An arm carries two punches over a row of moulds. It is fixed to a post at the left and is taken off by hand every night.

Datum: the post's axis; x to the right, y to the rear.
- It lies on a steel head 22 mm wide, which reaches from y −10 to y 48.
- It is located by a 6 mm spigot on the axis, turned to 5.97 mm, and a 5 mm dowel at y 42, which stands 5 mm proud.
- It is clamped by an M8 stud at y 32, with a hand knob.
- The punches hang on M10 rods at x 136, y −64 and x 136, y 20.
- Either may push up with 150 N, and should give way by less than 0.5 mm.
- A fixed wall stands at y 61.
- Washed daily. Quantity: 200 a year.

Three fixings at the left and two rods at the right, one of them well forward, lead to an L-shaped plate. I mill it from 12 mm aluminium 6061. It weighs about half a kilogram, which suits a part that is lifted off every day. It is left bare, so it needs a neutral detergent.

The leg over the head is 58 mm wide. At the stud 150 N bends it with 150 × 136 = 20.4 N m; with the three holes taken off, 37 mm of width is left, which gives 23 MPa. The leg bends about 0.2 mm at the punches, and its twist brings the forward one to about 0.4 mm.

The inner corner has a 36 mm radius, so the load turns into the forward leg without a notch. Outer corners are rounded to 10 mm for the hands. Left sharp, the edges round the top and the underside could cut a wet hand, so they have a 1 mm chamfer. The dowel sits in a slot, 1 mm longer than wide and in line with the post, so that it stops turning but does not fight the spigot. The slot is blind, cut 6 mm deep from below. The spigot also enters from below, with only 0.03 mm of play, and would catch on a sharp mouth: its bore has a 0.8 mm lead-in at the underside.

CAD program (build123d, mm):

```python
"""Press arm. The post's axis is at x -136, y 117; z = 0 is the underside, which lies on the head."""

from build123d import *

UP, DOWN, LEFT, RIGHT, FORE, AFT = (Vector(v) for v in ((0, 0, 1), (0, 0, -1), (-1, 0, 0), (1, 0, 0), (0, -1, 0), (0, 1, 0)))
LOW = (Align.CENTER, Align.CENTER, Align.MIN)
CLEAR = {3: 3.4, 4: 4.5, 5: 5.5, 6: 6.6, 8: 9.0, 10: 10.5}
LEAD_IN = 0.4
STEP, FRONT_PUNCH_Y = 84, 53
STATIONS = [FRONT_PUNCH_Y + k * STEP for k in (-1, 0, 1, 2)]
POST_X = -136
POST_Y = 117
KNOB_Y = 149
ARM_DOWEL_Y, ARM_DOWEL, ARM_DOWEL_OUT, LOCATE = 159, (5, 16), 5, 0.03  # with the post's spigot it locates the arm, each with so much play
ARM_T = 12
ARM_X = (-149, 30)
ARM_Y = (107, 165)
ARM_LEG = -30
ARM_FRONT = 37


def facing(point, way):
    """The place at a point whose z runs along way."""
    return Location(Plane(point, z_dir=way))


def holes(points, way, d, depth, mode=Mode.SUBTRACT):
    with Locations(*(facing(p, way) for p in points)):
        Cylinder(d / 2, depth, align=LOW, mode=mode)


def seats(points, way, d, depth, lead=LEAD_IN):
    """Bores with a lead-in."""
    holes(points, way, d, depth)
    with Locations(*(facing(p, way) for p in points)):
        Cone(d / 2 + lead, d / 2, lead, align=LOW, mode=Mode.SUBTRACT)


(x0, x1), (y0, y1) = ARM_X, ARM_Y
with BuildPart() as part:
    with BuildSketch() as plan:
        Polygon((x0, y0), (ARM_LEG, y0), (ARM_LEG, ARM_FRONT), (x1, ARM_FRONT), (x1, y1), (x0, y1), align=None)
        inside = lambda v: abs(v.X - ARM_LEG) < 1 and abs(v.Y - y0) < 1
        fillet(plan.vertices().filter_by(lambda v: not inside(v)), 10)
        fillet(plan.vertices().filter_by(inside), 36)
    extrude(amount=ARM_T)
    for end in (0, -1):  # the edges round underside and top, which wet hands hold
        chamfer(part.edges().group_by(Axis.Z)[end], 1)
    seats([(POST_X, POST_Y, 0)], UP, 6, ARM_T, 0.8)  # the spigot enters from below
    with BuildSketch(), Locations((POST_X, ARM_DOWEL_Y)):
        SlotCenterToCenter(1, ARM_DOWEL[0] + LOCATE, rotation=90)
    extrude(amount=ARM_DOWEL_OUT + 1, mode=Mode.SUBTRACT)
    holes([(POST_X, KNOB_Y, 0)], UP, CLEAR[8], ARM_T)
    holes([(0, y, 0) for y in STATIONS[1:3]], UP, CLEAR[10], ARM_T)

result = part.part
```
